This part joins a robot's rolling forearm to its reducer, passing on 98 N m of torque and up to 215 N m of tilt, and 300 are needed a year. Taking the reducer's output face as zero, that output is 76 mm across with twelve M4 threads on a 57 mm circle and a 4 mm dowel at 33 mm radius, and the fixed housing round it ends 3 mm behind the face; the forearm seats at 16 mm with a 72 mm bore 5 mm deep, eight M8 clearance holes on an 88 mm circle, in four pairs with 30° within a pair and 60° between pairs, and a 6 mm dowel hole on that circle, midway between two pairs. Seen from the forearm, the 4 mm dowel stands 15° anticlockwise of the 6 mm one, midway between two M4 threads. A lip seal for a 110 mm shaft stands round the part from 0 to 12 mm with grease behind it, and a 27 mm cable tube with three M3 clearance holes on a 35 mm circle passes through the middle and must be sealed.

One piece has to be joint, seal track and grease barrier. I turn it from C45 steel, which gives short threads their strength and the lip seal a firm track.

A rim 2 mm deep fits round the 76 mm output and centres the part, while staying 1 mm off the fixed housing. On the other side a 71.96 mm pilot, 4 mm high, centres the forearm.

The twelve M4 heads are sunk 11 mm, below the forearm's seat. In tilt the most loaded one sees about 2 × 215 / (12 × 0.0285) = 1.3 kN. The eight M8 threads are 10 mm long and blind, because grease lies behind them. The M4 holes do run right through, so liquid gasket must go round each of them on the output's face, or grease creeps out past the heads.

The reducer's dowel only sets the angle, so its hole is drilled 0.2 mm wide and does not fight the rim. An O-ring groove in the 27 mm bore seals the cable tube.

The part in CadQuery (millimetres):

```python
"""J4 output flange."""

import math
import cadquery as cq

LEAD = 0.5
SLIP = 0.02
GRIP = 0.01
CLOCKING = 0.2
COARSE = {3: 0.5, 8: 1.25}
CLEAR = {4: 4.5}


def polar(r, angle):
    return (r * math.cos(math.radians(angle)), r * math.sin(math.radians(angle)))


def circle_of(count, pcd, start=0):
    return [polar(pcd / 2, start + k * 360 / count) for k in range(count)]


def drilled(d, depth, thread=None):
    """The room that a drilled hole leaves, with its mouth at z = 0; a thread is (size, length)."""
    r = d / 2
    tip = r / math.tan(math.radians(59))
    wall = [(r, 0), (r, -depth)]
    if thread:
        major, length = thread[0] / 2, thread[1]
        wall = [(major, 0), (major, -length), (r, -length), (r, -depth)]
    return (
        cq.Workplane("XZ")
        .polyline([(0, 0), *wall, (0, -depth - tip)])
        .close()
        .revolve(360, (0, 0), (0, 1))
    )


def tapped(top, spots, size, length):
    pitch = COARSE[size]
    core = round((size - pitch) * 10 + 0.01) / 10
    room = drilled(core, length + math.ceil(3 * pitch), (size, length)).val()
    return (
        cq.Workplane("XY", origin=(0, 0, top))
        .pushPoints(spots)
        .eachpoint(lambda loc: room.moved(loc), useLocalCoordinates=True)
    )


GROOVE_DEPTH = 1.5
GROOVE_W = 2.7
J4_OUTPUT_X = 169
J4_OUTPUT_D = 76
J4_OUTPUT_SPOTS = circle_of(12, 57)
J4_DISC_D = 110
J4_TUBE_D = 27
J4_COLLAR_BOLTS = circle_of(3, 35)
J4_TUBE_GROOVE = 4  # the tube's O-ring lies in the output flange's bore, this far from the reducer
J4_DOWEL_D, J4_DOWEL_LENGTH, J4_DOWEL_SPOT = 4, 12, polar(33, 105)
NECK_DOWEL_D, NECK_DOWEL_LENGTH, NECK_DOWEL_SPOT = 6, 16, polar(44, 90)
NECK_X = 185
NECK_PILOT = 72
NECK_BOLTS = [polar(44, quarter + a) for quarter in (45, 135, 225, 315) for a in (-15, 15)]
J4_DISC_T, J4_DISC_RECESS, J4_DISC_PILOT = NECK_X - J4_OUTPUT_X, 2, 4

r, pilot, top = J4_DISC_D / 2, NECK_PILOT / 2 - SLIP, J4_DISC_T + J4_DISC_PILOT
bore, seat = J4_TUBE_D / 2, J4_OUTPUT_D / 2

disc = (
    cq.Workplane("XZ")
    .polyline([
        (bore, 0),
        (seat, 0),
        (seat, -J4_DISC_RECESS + LEAD),
        (seat + LEAD, -J4_DISC_RECESS),
        (r - 4 - LEAD, -J4_DISC_RECESS),
        (r - 4, -J4_DISC_RECESS + LEAD),
        (r - 4, 0.5),
        (r - 1, 0.5),
        (r, 1.5),
        (r, J4_DISC_T - LEAD),
        (r - LEAD, J4_DISC_T),
        (pilot, J4_DISC_T),
        (pilot, top - LEAD),
        (pilot - LEAD, top),
        (bore + LEAD, top),
        (bore, top - LEAD),
    ])
    .close()
    .revolve(360, (0, 0), (0, 1))
)

groove = (
    cq.Workplane("XY", origin=(0, 0, J4_TUBE_GROOVE - GROOVE_W / 2))
    .circle(bore + GROOVE_DEPTH)
    .extrude(GROOVE_W)
)
disc = disc.cut(groove)

# output screws, with their heads sunk
disc = (
    disc.faces(">Z")
    .workplane(origin=(0, 0, top))
    .pushPoints(J4_OUTPUT_SPOTS)
    .cboreHole(CLEAR[4], 8, 11)
)

# forearm screws
disc = disc.cut(tapped(J4_DISC_T, NECK_BOLTS, 8, 10))  # blind, as grease lies behind

# cable tube
disc = disc.cut(tapped(top, J4_COLLAR_BOLTS, 3, 7))

# dowels
neck_dowel = drilled(NECK_DOWEL_D - GRIP, NECK_DOWEL_LENGTH / 2 + 1.5).translate((*NECK_DOWEL_SPOT, J4_DISC_T))
# Drilled wide, where a pilot centres the piece and the screws carry all its torque.
j4_dowel = (
    drilled(J4_DOWEL_D + CLOCKING, J4_DOWEL_LENGTH / 2 + 1.5)
    .rotate((0, 0, 0), (1, 0, 0), 180)
    .translate((*J4_DOWEL_SPOT, 0))
)
disc = disc.cut(neck_dowel).cut(j4_dowel)

result = disc
```
